A lid on a classroom robot turns on one pin across its bay. I need that pin, 200 a year.

Measure from the middle of the bay. The printed plastic walls have their inner faces at ±30 mm. Each can hold the pin as far as ±33.2 mm: on the left the hole ends there, and on the right a screw closes it after the pin has been slid in from that side. The lid's round hinge bar is 59.2 mm long and 5 mm across. It needs 0.4 mm of play on the pin and at least 1.2 mm of plastic round its bore.

When a child pushes the open lid back, each end of the pin takes 102 N sideways. It must not rust in damp hands.

The load sits close to the walls, so the pin is nearly in shear. From the middle of its grip in the wall to the lid's end is about 1.9 mm, which gives 102 x 1.9 = 194 N mm.

At 2 mm diameter that is 194/0.785 = 247 MPa. Mild steel would be at its yield; hard-drawn 301 stainless wire stands over 1000 MPa and doesn't rust. The plastic sees 102/(2 x 3) = 17 MPa, and a thinner pin would press harder. The lid's bore becomes 2.4 mm and leaves 1.3 mm of wall in the 5 mm bar.

The wire is straightened and cut to 66 mm, so it has 0.4 mm of end play and 3 mm in each wall. Chamfers of 0.3 mm help it through the long bore.

The part in CadQuery (millimetres):

```python
"""Hinge pin. Origin: middle of its right end face, 33 mm from the middle of the bay; z runs along the pin to the left."""

import cadquery as cq

PIN_D = 2
PIN_L = 66
PIN_CHAMFER = 0.3

result = (
    cq.Workplane("XY")
    .circle(PIN_D / 2)
    .extrude(PIN_L)
    .edges("%CIRCLE")
    .chamfer(PIN_CHAMFER)
)
```
